The body of a dragonfly ornament circles on a thin wire outdoors, and since its mass tips the stand it may weigh 0.8 g at most; it should be 90 to 120 mm long and look like head, thorax and slender abdomen. From a zero on its axis between the wing roots, x to the head and z out of the back, a 0.4 mm wire tip lies along x from -3 to 5 at z -3.2 and is fitted from the belly. On each side a fabric wing 0.06 mm thick and 10 mm wide at the root, its inner corners rounded to 4.8 mm radius, starts 3.4 mm from the axis and rises 15°, with 0.6 mm spars under it from 4 mm outward, all held by glue; yearly need 3,000.

Mass decides the material. This shape has about 4.3 cm³: 4.5 g in solid ABS, 0.65 g in polyurethane foam of 150 kg/m³. The foam rises in a shut mould, which also forms every glue seat, so nothing is cut afterwards.

The body is 108 mm long, 15 mm wide at the thorax and about 7 at the abdomen. Its section is an oval, 0.7 as high as wide, which saves 30 % of a round body's mass.

The wire's groove is 0.45 mm wide at its bottom and opens towards the belly by 12° a side, so it leaves the mould cleanly and guides the wire in. Each wing slit is a wedge about 11 mm wide at its mouth, with a round nose of 6 mm radius that clears the wing's rounded root. Its roof slopes at 15° and sets the wing's angle. Its floor is level, so the mould's blade draws out sideways, and it just clears the spars.

The part in CadQuery (millimetres):

```python
"""Body."""

from math import cos, radians, sin, tan
import cadquery as cq

TAIL_X, HEAD_X = -93, 15
BODY_PROFILE = [  # corners of the half section (x, radius) and their rounding
    (TAIL_X, 0, 0), (TAIL_X, 1.7, 1.5), (-83, 2.9, 60), (-55, 3.5, 500), (-15, 2.9, 5),  # abdomen
    (-6.5, 7.4, 12), (5.5, 7.5, 25), (HEAD_X, 5.1, 4.8), (HEAD_X, 0, 0)]  # thorax and head
BODY_FLAT = 0.7  # height over width of its oval section, which keeps the figure light enough for the base
DIHEDRAL, ROOT_W = 15, 10
SLIT_W, SLIT_FROM, SLIT_FLOOR, GLUE_LINE = 12, 3.3, 0.4, 0.05
GROOVE_FROM, GROOVE_TO, GROOVE_Z, GROOVE_DEPTH, GROOVE_W, GROOVE_DRAFT = -4.5, 5.5, -3.2, 2.5, 0.45, 12  # for the wire's tip
WING_T = 0.06  # varnished sheer fabric of 35 g/m2, thickness


def rounded_outline(corners):
    """A face through the corners (x, y, radius), each rounded by its radius."""
    points = [corner[:2] for corner in corners]
    outline = cq.Sketch().polygon(points + points[:1])
    for x, y, radius in corners:
        if radius:
            outline.reset().vertices(cq.selectors.NearestToPointSelector((x, y, 0))).fillet(radius)
    return outline.reset()


def slit_blades(length):
    """The wedges that form the left and the right wing's slit."""
    nose = SLIT_FROM + SLIT_W / 2
    tilt = radians(DIHEDRAL)
    wing_plane = cq.Plane(origin=(0, 0, 0), xDir=(1, 0, 0), normal=(0, -sin(tilt), cos(tilt)))
    blade = (
        cq.Workplane(wing_plane)
        .workplane(offset=WING_T / 2 + GLUE_LINE)
        .center(0, nose + length / 2)
        .slot2D(length + SLIT_W, SLIT_W, 90)
        .extrude(-SLIT_W)
    )
    above_floor = cq.Workplane("XY", origin=(0, 0, SLIT_FLOOR)).box(100, 100, 100, centered=(True, True, False))
    blade = blade.intersect(above_floor)
    return [blade, blade.mirror("XZ")]


slits = slit_blades(ROOT_W)
spindle = cq.Workplane("XZ").placeSketch(rounded_outline(BODY_PROFILE)).revolve(360, (0, 0, 0), (1, 0, 0))
flatten = cq.Matrix([[1, 0, 0, 0], [0, 1, 0, 0], [0, 0, BODY_FLAT, 0]])
body = cq.Workplane(obj=spindle.val().transformGeometry(flatten))

# groove in the belly
lip, deep = GROOVE_W / 2 * cos(radians(GROOVE_DRAFT)), GROOVE_W / 2 * sin(radians(GROOVE_DRAFT))
mouth = lip + GROOVE_DEPTH * tan(radians(GROOVE_DRAFT))
groove = (
    cq.Workplane("YZ", origin=(GROOVE_FROM, 0, GROOVE_Z))
    .moveTo(-mouth, deep - GROOVE_DEPTH)
    .lineTo(-lip, deep)
    .threePointArc((0, GROOVE_W / 2), (lip, deep))
    .lineTo(mouth, deep - GROOVE_DEPTH)
    .close()
    .extrude(GROOVE_TO - GROOVE_FROM)
)
body = body.cut(groove)
for slit in slits:
    body = body.cut(slit)

result = body
```
